Two oil drillings inside an iron valve body have to be shut, and customers sometimes move one of the plugs to another hole. All the holes end alike: tapped M5 x 0.8, drilled 4.2 mm to full depth with a 140° point, and running on as a 3.2 mm drilling.

The shallow holes are 8.5 mm deep from a flat joint face that another piece covers, so nothing may stand proud. The third starts on the coned floor of a 12 mm hole and has the same depth.

Pressure in the 3.2 mm drilling reaches 350 bar, in mineral oil at up to 70 °C. There is no room for a seal ring. One design for every place, please: two per valve, 6,000 a year.

With no ring, the plug has to seal metal to metal. Its nose ends in a 45° cone that bites on the edge of the 3.2 mm drilling. Oil pushes there with 8.04 x 35 = 280 N, while 1.2 Nm on an M5 thread presses with about 1.2 kN.

The nose is 3.8 mm in diameter, so it passes the 4.2 mm core and reaches beyond the last cut thread. The threaded part is 5 mm long, one diameter. At 8.2 mm overall the plug sits about 1 mm below the joint face.

A 2.5 mm hexagon socket, 2.5 deep, drives it, and a slightly wider and deeper pilot hole takes the broach's chips. Some 4.7 mm of solid metal remains behind it.

Free-cutting steel 11SMnPb30 suits a small piece turned from bar and broached, and is soft enough for the cone to bed in.

The part in build123d (millimetres):

```python
"""Inner plug."""

from math import copysign, radians, tan
from build123d import *

POINT = 140
BREAK = 0.2
EDGE = 0.5
INSERT_M = 5
INSERT_L = 8.2
INSERT_THREAD_L = 5
INSERT_NOSE_D, INSERT_CONE, INSERT_SOCKET = 3.8, 0.8, (2.5, 2.5)
ABOVE = (0, 0, 1)


def point_length(d, point=POINT):
    return d / 2 / tan(radians(point / 2))


def chamfered(d, z0, z1, edge=BREAK, first=None):
    """The outline of a round with both edges broken."""
    first = first or edge
    return [(d - 2 * first, z0), (d, z0 + first), (d, z1 - edge), (d - 2 * edge, z1)]


def stub(d, root, tip, edge=EDGE):
    """The outline of a round that stands on a shoulder and is chamfered at its tip."""
    return [(d, root), (d, tip - copysign(edge, tip - root)), (d - 2 * edge, tip)]


def solid(outline):
    return [(0, outline[0][1]), *outline, (0, outline[-1][1])]


def spin(outline, on=Plane.XY, mode=Mode.ADD, arc=360):
    """Revolves an outline of (diameter, z) about the normal of a plane."""
    with BuildSketch(Plane(on.origin, x_dir=on.x_dir, z_dir=-on.y_dir)) as section:
        Polygon(*[(d / 2, z) for d, z in outline], align=None)
    revolve(section.sketch, Axis(on.origin, on.z_dir), arc, mode=mode)


def drilled(at, along, d, depth, point=POINT):
    spin([(0, 0), (d, 0), (d, depth), (0, depth + point_length(d, point))], Plane(at, z_dir=along), Mode.SUBTRACT)


def key_socket(z, across, depth):
    with BuildSketch(Plane.XY.offset(z)) as hexagon:
        RegularPolygon(across / 2, 6, major_radius=False)
    extrude(hexagon.sketch, depth, both=True, mode=Mode.SUBTRACT)


def socket(across, depth):
    """A broached hexagon in the face z = 0, with its pilot hole as chip room."""
    key_socket(0, across, depth)
    drilled((0, 0, 0), ABOVE, *socket_pilot(across, depth))


def socket_pilot(across, depth):
    return across + 0.1, depth + EDGE


def insert_outline():
    return chamfered(INSERT_M, 0, INSERT_THREAD_L, EDGE)[:-1] + stub(INSERT_NOSE_D, INSERT_THREAD_L, INSERT_L, INSERT_CONE)


with BuildPart() as plug:
    spin(solid(insert_outline()))
    socket(*INSERT_SOCKET)

result = plug.part
```
